- Where a robot's mast passes its top deck, this part steadies the fixed tube and carries a holding magnet.
- Datum: mast axis at the deck's upper face; x forward.
- Tube: 29 diameter, ends 9 above the deck. The deck's own hole is 31, and the deck is lifted off over the tube for service.
- Deck: 3 mm sheet, with two M4 screws at (±23, 0).
- Magnet: 18 diameter, upright, with an M3 thread in its base. Its base must stand 11 above the deck, 24 from the axis, at −77°.
- Load: a 20 N knock on the folded mast, 412 above the floor, puts about 34 N sideways on the foot.
- Dry, indoors. 30 a year.

The tube must be held sideways yet slide out when the deck is lifted, so the bore is 29.3 mm: 0.15 mm of clearance all round and no clamp. The body is 35 mm across and 10 mm high, which supports the tube up to its end with a wall of nearly 3 mm.

Two ears, 5 mm thick and 11 mm wide, take the M4 screws. They share the 34 N.

The magnet stands on a round pad, 20 mm across and 11 mm high, merged into the body. Its screw comes from below. A 6.5 mm recess, 5 mm deep, hides the head above the deck and leaves 6 mm of pad under the magnet, so an M3 × 10 enters it by 4 mm.

Ring, ears and offset pad in one piece suit powder printing. PA12 also won't scratch the tube's anodising when the deck is lifted.

CAD program (FreeCAD, mm):

```python
"""Mast foot. Steadies the fixed tube on the top deck and carries the magnet."""

from math import cos, radians, sin
import FreeCAD as App
import Part
from FreeCAD import Vector

M3_CLEAR = 3.4
M4_CLEAR = 4.5
DECK_T = 3
LOWER_GAP, UPPER_GAP = 100, 80
BOTTOM_Z = 87
MIDDLE_Z = BOTTOM_Z + LOWER_GAP + DECK_T
TOP_Z = MIDDLE_Z + UPPER_GAP + DECK_T
TUBE_D = (29, 27, 25, 23, 21, 19, 17, 15)
COLLAR_Z = 300
KEEPER_T = 1
MAGNET_D, MAGNET_H, MAGNET_R, MAGNET_ANGLE = 18, 15, 24, -77
MAGNET_Z = COLLAR_Z - KEEPER_T - MAGNET_H
FOOT_D, FOOT_H, EAR_R, EAR_W, EAR_T = 35, 10, 23, 11, 5


def polar(r, angle):
    return Vector(r * cos(radians(angle)), r * sin(radians(angle)), 0)


def hole(radius, at=Vector(0, 0, 0)):
    return Part.makeCylinder(radius, FOOT_PAD + 2, at - Vector(0, 0, 1))


FOOT_BOLTS = [Vector(-EAR_R, 0, 0), Vector(EAR_R, 0, 0)]
MAGNET_AT = polar(MAGNET_R, MAGNET_ANGLE)
FOOT_PAD, FOOT_PAD_WALL = MAGNET_Z - TOP_Z, 6

foot = Part.makeCylinder(FOOT_D / 2, FOOT_H)
top_edge = [e for e in foot.Edges if e.CenterOfMass.z > FOOT_H - 0.01]
foot = foot.makeChamfer(1, top_edge)

w = EAR_W / 2
slot = Part.Wire([
    Part.LineSegment(Vector(-EAR_R, -w, 0), Vector(EAR_R, -w, 0)).toShape(),
    Part.Arc(Vector(EAR_R, -w, 0), Vector(EAR_R + w, 0, 0), Vector(EAR_R, w, 0)).toShape(),
    Part.LineSegment(Vector(EAR_R, w, 0), Vector(-EAR_R, w, 0)).toShape(),
    Part.Arc(Vector(-EAR_R, w, 0), Vector(-EAR_R - w, 0, 0), Vector(-EAR_R, -w, 0)).toShape(),
])
ears = Part.Face(slot).extrude(Vector(0, 0, EAR_T))
pad = Part.makeCylinder(MAGNET_D / 2 + 1, FOOT_PAD, MAGNET_AT)
foot = foot.fuse(ears).removeSplitter()
foot = foot.fuse(pad).removeSplitter()

foot = foot.cut(hole(M3_CLEAR / 2, MAGNET_AT))
foot = foot.cut(Part.makeCylinder(3.25, FOOT_PAD - FOOT_PAD_WALL, MAGNET_AT))
foot = foot.cut(hole(TUBE_D[0] / 2 + 0.15))
for bolt in FOOT_BOLTS:
    foot = foot.cut(hole(M4_CLEAR / 2, bolt))

result = foot.removeSplitter()
Part.show(result)
```
